- Closes the outer side of a robot's gear housing and carries the outer wheel bearings. Two a year.
- Datum: midway between the wheel axles; x along, y outward, z up, in mm.
- Housing: meets the cover at y = 2. Outline 79 long, top at z = 20.5, sloping down 7.5 over the last 24; bottom at −2, with radius 10 round each axle.
- Bushes at (x ±29.5, z 0): body 5.5 × 3.25, flange 9.5 × 0.75, its back at y = 3.6.
- Dowels, 3 mm, at (±16, 8.6), ending at y = 4.5. Motor shaft at (0, 8.6), ending at y = 3.
- Gears end at y = 1.65; tips 18.4 on the dowels, 16.8 elsewhere.
- Tapping screws 2.2 × 9.5 from inboard at (±29.5, −12.3), heads at y = −2, and (±7.4, 0.3), heads at y = −5.
- Tyres start at y = 12.
- Load: up to about 15 N on each bush.

Two covers don't pay for a mould, so they are printed in PA12, lying on the outer face. Printed holes aren't true enough for gear centres; the bush and dowel seats are reamed afterwards through the housing's jig.

The dowels locate the cover in blind 3.05 mm holes that leave 2 mm of wall. Pads of 8 mm diameter stand 0.2 mm off the pinion and idlers and keep them in place. The gears have 0.4 mm of room round their tips.

The outer screws enter ears below the axles. The inner two enter lugs that reach into the housing, in the free corners under the pinion's meshes. Both kinds put 5.5 mm of screw, point included, in 1.7 mm pilots. The ears end at y = 8, 4 mm from the tyres.

The outer face carries a 1 mm raised panel, set in 1.3 mm from the outline's top, ends and rounds and 1.6 mm from its slopes, but flush with its straight bottom.

The model, in CadQuery:

```python
"""Drive cover."""

import math
import cadquery as cq

EDGE = 0.3  # lead-in on bores, and chamfer round the raised panel
BASE_T = 2.5
BASE_TOP = 44
BASE_Z = BASE_TOP - BASE_T
WHEELBASE = 59
TYRE_D = 42
AXLE_Z = TYRE_D / 2
MODULE = 0.8
GEAR_TEETH, IDLER_TEETH, GEAR_W = 19, 21, 4.5
CENTRES = MODULE * (GEAR_TEETH + IDLER_TEETH) / 2
TRAIN_ANGLE = math.degrees(math.acos(WHEELBASE / 2 / CENTRES - 1))  # from an idler down to its axle
TRAIN_Z = CENTRES * math.sin(math.radians(TRAIN_ANGLE))
SLIP = 0.05
DOWEL_D, DOWEL_L = 3, 12  # ISO 2338; it carries an idler and locates the cover
BUSH_D = 5.5
BUSH_FLANGE_D = 9.5
BUSH_FLANGE_T = 0.75
MOTOR_BOSS_D = 4
DRIVE_L, DRIVE_BOTTOM, DRIVE_TOP = 79, -2, BASE_Z - AXLE_Z
DRIVE_BEVEL_X, DRIVE_BEVEL_Z = 24, 7.5  # below the bevels, the ends run on round the axle gears
OUTER_Y, SEAM_Y, INNER_Y = 7, 2, -5
PANEL_T, PANEL_INSET = 1, 1.3
WALL, PLAY, TIP_ROOM = 1.5, 0.2, 0.4
FLOOR_Y = -3.8
DOWEL_Y = -7.5
PAD_D = 8
PAD_H = BUSH_FLANGE_T
EAR_Z, EAR_D, LUG_X, LUG_Z, LUG_Y = -12.3, 5, 7.4, 0.3, -1  # for the cover's screws
COVER_SCREW_L = 9.5
COVER_SCREW_GRIP = LUG_Y - INNER_Y
COVER_PILOT_D = 1.7
GEAR_Y0 = FLOOR_Y + PAD_H + PLAY
GEAR_Y1 = GEAR_Y0 + GEAR_W
CEILING_Y = GEAR_Y1 + PLAY + PAD_H
DOWEL_HOLE_DEPTH = DOWEL_Y + DOWEL_L + 0.5 - CEILING_Y + PAD_H  # in the cover
COLLAR_Y = GEAR_Y1 + 1
OUTER_BUSH_Y = COLLAR_Y + PLAY + BUSH_FLANGE_T


def both_ends(x, y):
    return [(x, y), (-x, y)]


AXLE_PLACES, IDLER_PLACES, MOTOR_PLACE = both_ends(WHEELBASE / 2, 0), both_ends(CENTRES, TRAIN_Z), (0, TRAIN_Z)
EAR_SCREWS = both_ends(WHEELBASE / 2, EAR_Z)
LUG_SCREWS = both_ends(LUG_X, LUG_Z)


def side_plane(y):
    """Seen from the motor's side; it extrudes inboard."""
    return cq.Workplane("XZ", origin=(0, y, 0))


def drive_outline(y, inset=0):
    end, top, well = DRIVE_L / 2 - inset, DRIVE_TOP - inset, (DRIVE_L - WHEELBASE) / 2 - inset
    well_start = WHEELBASE / 2 - math.sqrt(well ** 2 - DRIVE_BOTTOM ** 2)
    return (
        side_plane(y)
        .moveTo(end, 0)
        .lineTo(end, top - DRIVE_BEVEL_Z)
        .lineTo(end - DRIVE_BEVEL_X, top)
        .lineTo(DRIVE_BEVEL_X - end, top)
        .lineTo(-end, top - DRIVE_BEVEL_Z)
        .lineTo(-end, 0)
        .threePointArc((-WHEELBASE / 2, -well), (-well_start, DRIVE_BOTTOM))
        .lineTo(well_start, DRIVE_BOTTOM)
        .threePointArc((WHEELBASE / 2, -well), (end, 0))
        .close()
    )


def gear_rooms(y, depth):
    return (
        side_plane(y)
        .pushPoints([*AXLE_PLACES, MOTOR_PLACE])
        .circle(tip_diameter(GEAR_TEETH) / 2 + TIP_ROOM)
        .extrude(depth)
        .pushPoints(IDLER_PLACES)
        .circle(tip_diameter(IDLER_TEETH) / 2 + TIP_ROOM)
        .extrude(depth)
    )


def discs(y, diameter, places, depth):
    return side_plane(y).pushPoints(places).circle(diameter / 2).extrude(depth)


def ears(y, depth):
    return (
        side_plane(y)
        .pushPoints(both_ends(WHEELBASE / 2, EAR_Z * 3 / 4))
        .slot2D(EAR_D - EAR_Z / 2, EAR_D, 90)
        .extrude(depth)
        .cut(discs(y, tip_diameter(GEAR_TEETH), AXLE_PLACES, depth))
    )


def lugs(y, depth):
    """They fill the corners under the pinion's two meshes."""
    return (
        side_plane(y)
        .pushPoints(both_ends(LUG_X, (DRIVE_BOTTOM + TRAIN_Z) / 2))
        .rect(EAR_D, TRAIN_Z - DRIVE_BOTTOM)
        .extrude(depth)
    )


def tip_diameter(teeth):
    return MODULE * (teeth + 2)


ear_y = SEAM_Y - COVER_SCREW_GRIP + COVER_SCREW_L + 0.5
cover = (
    drive_outline(OUTER_Y - PANEL_T)
    .extrude(OUTER_Y - PANEL_T - SEAM_Y)
    .union(drive_outline(OUTER_Y, PANEL_INSET).extrude(PANEL_T))  # raised panel
)
cover = cover.faces(">Y").edges().chamfer(EDGE)
cover = cover.faces("<Y").edges().chamfer(PLAY)  # the seam

# Ears, lugs and the inside
cover = (
    cover.union(ears(ear_y, ear_y - SEAM_Y))
    .union(lugs(SEAM_Y + PLAY, SEAM_Y + PLAY - LUG_Y))
    .cut(gear_rooms(CEILING_Y, CEILING_Y - LUG_Y))
    .union(discs(CEILING_Y, PAD_D, [*IDLER_PLACES, MOTOR_PLACE], PAD_H))
    .cut(discs(OUTER_BUSH_Y, BUSH_FLANGE_D + 2 * PLAY, AXLE_PLACES, OUTER_BUSH_Y - SEAM_Y))
)
cover = (
    cover.copyWorkplane(side_plane(OUTER_BUSH_Y))
    .pushPoints(AXLE_PLACES)
    .cskHole(BUSH_D, BUSH_D + 2 * EDGE, 90)
    .copyWorkplane(side_plane(CEILING_Y - PAD_H))
    .pushPoints(IDLER_PLACES)
    .cskHole(DOWEL_D + SLIP, DOWEL_D + SLIP + 2 * EDGE, 90, DOWEL_HOLE_DEPTH)
    .pushPoints([MOTOR_PLACE])  # room for the shaft's end
    .hole(MOTOR_BOSS_D, DOWEL_HOLE_DEPTH)
    .copyWorkplane(side_plane(SEAM_Y))
    .pushPoints(EAR_SCREWS)
    .hole(COVER_PILOT_D)
    .copyWorkplane(side_plane(LUG_Y))
    .pushPoints(LUG_SCREWS)
    .hole(COVER_PILOT_D, OUTER_Y - LUG_Y - WALL)
)

result = cover
```
